Design the block by which a workshop crane lifts a 4,350 kg lathe steady rest. Two sit on its top edge, centred 151 and 869 mm from the rear face. Either one must be able to carry the whole weight, 42.7 kN, on a standard eye bolt. The blocks also help when the rest is laid down with its bracket side below, so they need a lifting point on the opposite side too.

The top edge is flat and 320 mm thick. It is made up of a 250 mm body and a 70 mm cover, which meet 90 mm from the mid-plane on the bracket side. The body's top wall is 60 mm thick. The block must hold on to both pieces and must not pass the bracket face.

There is 240 mm of height above the edge. Along it, 151 mm is free behind the rear block's centre and 189 mm in front of the front one's. Coolant splashes the blocks. Yearly need: 20.

One eye bolt has to hold 4,350 kg. An M36 eye bolt is rated for 4.6 t, but only in straight pull. The rest's centre of gravity lies between the two blocks, so on one block alone the rest hangs askew and pulls the eye bolt at a slant. There an M36 is rated for only 3.3 t, 1.05 t too little. So the thread is M42, whose eye bolt is rated for 4.5 t at up to 45° in the plane of its ring. The ring must therefore stand along the edge, with a shim under its collar if need be.

The slant stays within 45°. Along the edge, the centre of gravity is less than 869 − 151 = 718 mm from either block's centre. It lies about 730 mm below the edge, so 798 mm below the block's top: arctan(718/798) = 42° at most.

The thread runs through the full 68 mm of the block, and the eye bolt's 63 mm of thread fits in it.

The block is C45, milled from plate and ground flat, 252 mm long and as wide as the edge, 320 mm. Six M20 screws stand in two rows, 116 mm each side of the middle: one row grips the body, the other the cover. Shared evenly, each takes 42.7/6 = 7.1 kN. Their heads are sunk.

Pulled at its centre, the block bends between the rows. At the eye's hole 210 mm of width is left: 42,700 × 232/4 ÷ (210 × 68²/6) = 15 MPa.

The side eye, an M36, has 54 mm of thread. It lies 45 mm off centre, midway between two screws, which leaves 16 mm of steel to each screw hole.

The model, in FreeCAD:

```python
"""Lifting block."""

import FreeCAD as App
import Part
from FreeCAD import Vector

Y = Vector(0, 1, 0)
Z = Vector(0, 0, 1)
SIDES = (1, -1)
PITCH = {6: 1, 8: 1.25, 10: 1.5, 12: 1.75, 16: 2, 20: 2.5, 24: 3, 30: 3.5, 36: 4, 42: 4.5}
WIDTH = 320
FACE = WIDTH / 2
BLOCK_L = 252
BLOCK_H = 68


def holes(at, along, d, depth, **more):
    """A row of like holes."""
    return dict(holes=[Vector(*p) for p in at], along=along, d=d, depth=depth, **more)


def tapped(at, along, thread, length, depth=None, **more):
    pitch = PITCH[thread]
    core = round(thread - pitch, 1) if thread <= 12 else round(2 * (thread - pitch)) / 2
    return holes(at, along, core, depth or length + 4 * pitch, tap=thread, tap_depth=length, **more)


def pairs(points, z):
    return [(x, s * y, z) for x, y in points for s in SIDES]


def drill(shape, *rows):
    for row in rows:
        along = row["along"]
        steps = [(row["d"], row["depth"]), (row.get("tap"), row.get("tap_depth")), row.get("counterbore", (None, None))]
        for p in row["holes"]:
            for d, depth in steps:
                if d:
                    shape = shape.cut(Part.makeCylinder(d / 2, depth + 1, p - along, along))
            if "countersink" in row:
                r = row["countersink"] / 2
                shape = shape.cut(Part.makeCone(r, 0, r, p, along))
    return shape.removeSplitter()


BLOCK_HOLES = holes(pairs([(x, 116) for x in (-90, 0, 90)], BLOCK_H), -Z, 22, BLOCK_H, counterbore=(33, 24))
BLOCK_EYE = tapped([(0, 0, BLOCK_H)], -Z, 42, BLOCK_H, BLOCK_H, countersink=46)  # for an M42 eye bolt, which may be pulled at a slant
BLOCK_SIDE_EYE = tapped([(45, -FACE, 26)], Y, 36, 54, countersink=40)

block = Part.makeBox(BLOCK_L, WIDTH, BLOCK_H, Vector(-BLOCK_L / 2, -FACE, 0))
block = drill(block, BLOCK_HOLES, BLOCK_EYE, BLOCK_SIDE_EYE)

result = block
Part.show(result)
```
